- Drives the first wheel of a micro servo's gear train from the motor.
- Datum: the motor's front face, z along the shaft.
- Shaft: 1.0 mm diameter, plain, ending at z = 2.6. A fixed nose of 4 mm diameter ends at z = 0.7.
- Mating wheel: 45 teeth, module 0.2, 20° pressure angle, shifted in by 0.42 modules, z = 1.3 to 2.2, axis 5.5 mm away.
- Motor and pinion enter together through a 3.98 mm hole.
- 2.8 N mm at stall, both directions; 23,500 rpm free. It must not slip.
- The maker's hobs start at module 0.3.
- 50,000 a year, greased, -10 to 50 °C.

Module 0.2 on 5.5 mm centres gives 55 teeth in all, so this pinion has 10. That is finer than the hobs can cut, and 50,000 a year pays for a mould: it is metal injection moulded in 42CrMo4.

Ten standard teeth at 20° would be undercut. Shifting them out by 0.42 modules just avoids it and matches the wheel's inward shift.

The bore is reamed to 0.99 mm, a 0.01 mm press on the plain shaft, with a small countersink to start it. Only 0.34 mm of steel lies between bore and tooth root, so the pinion stays soft to bear the press without cracking. The tooth force is small, 2.8/1.0 = 2.8 N.

At 1.7 mm long it fills the shaft from z = 0.9 to its end. It clears the nose by 0.2 mm and overlaps the wheel by 0.4 mm at each side.

CAD program (build123d, mm):

```python
"""Motor pinion. Origin: the middle of the underside, 0.9 mm above the motor's front face."""

import math
from build123d import *

PLAY = 0.05
PRESS = 0.01
PRESSURE_ANGLE, SHIFT = 20, 0.42
MESH_1 = (0.2, 10, 45, SHIFT, -SHIFT, 0.04)
MOTOR_PINION_L = 1.7
MOTOR_SHAFT_D = 1


def polar(radius, degrees):
    return radius * math.cos(math.radians(degrees)), radius * math.sin(math.radians(degrees))


def underside(x, y, z):
    """A place from which a hole goes upward."""
    return Plane((x, y, z), z_dir=(0, 0, -1))


def teeth(module, count, shift, thinning=0.0, phase=0):
    """Involute spur teeth; a tooth stands on +X, or phase pitches further round."""
    alpha, pitch_r, step = math.radians(PRESSURE_ANGLE), module * count / 2, 360 / count
    base_r, root_r, tip_r = pitch_r * math.cos(alpha), pitch_r - module * (1.25 - shift), pitch_r + module * (1 + shift)
    thickness = module * (math.pi / 2 + 2 * shift * math.tan(alpha)) - thinning

    def half(r):
        at = math.acos(min(base_r / r, 1))
        return math.degrees(thickness / (2 * pitch_r) + math.tan(alpha) - alpha - math.tan(at) + at)

    foot_r = max(base_r, root_r + 0.2 * module)
    radii = (foot_r, (foot_r + tip_r) / 2, tip_r)
    with BuildSketch() as outline:
        with BuildLine():
            for k in range(count):
                a = (k + phase) * step
                ThreePointArc(*[polar(r, a - half(r)) for r in radii])
                ThreePointArc(*[polar(tip_r, a + side * half(tip_r)) for side in (-1, 0, 1)])
                ThreePointArc(*[polar(r, a + half(r)) for r in reversed(radii)])
                ThreePointArc(polar(foot_r, a + half(foot_r)), polar(root_r, a + step / 2), polar(foot_r, a + step - half(foot_r)))
        make_face()
    return outline.sketch


def pinion_teeth(mesh):
    return teeth(mesh[0], mesh[1], mesh[3])


with BuildPart() as pinion:
    extrude(pinion_teeth(MESH_1), amount=MOTOR_PINION_L)
    with Locations(underside(0, 0, 0)):
        CounterSinkHole((MOTOR_SHAFT_D - PRESS) / 2, MOTOR_SHAFT_D / 2 + PLAY, MOTOR_PINION_L, 40)

result = pinion.part
```
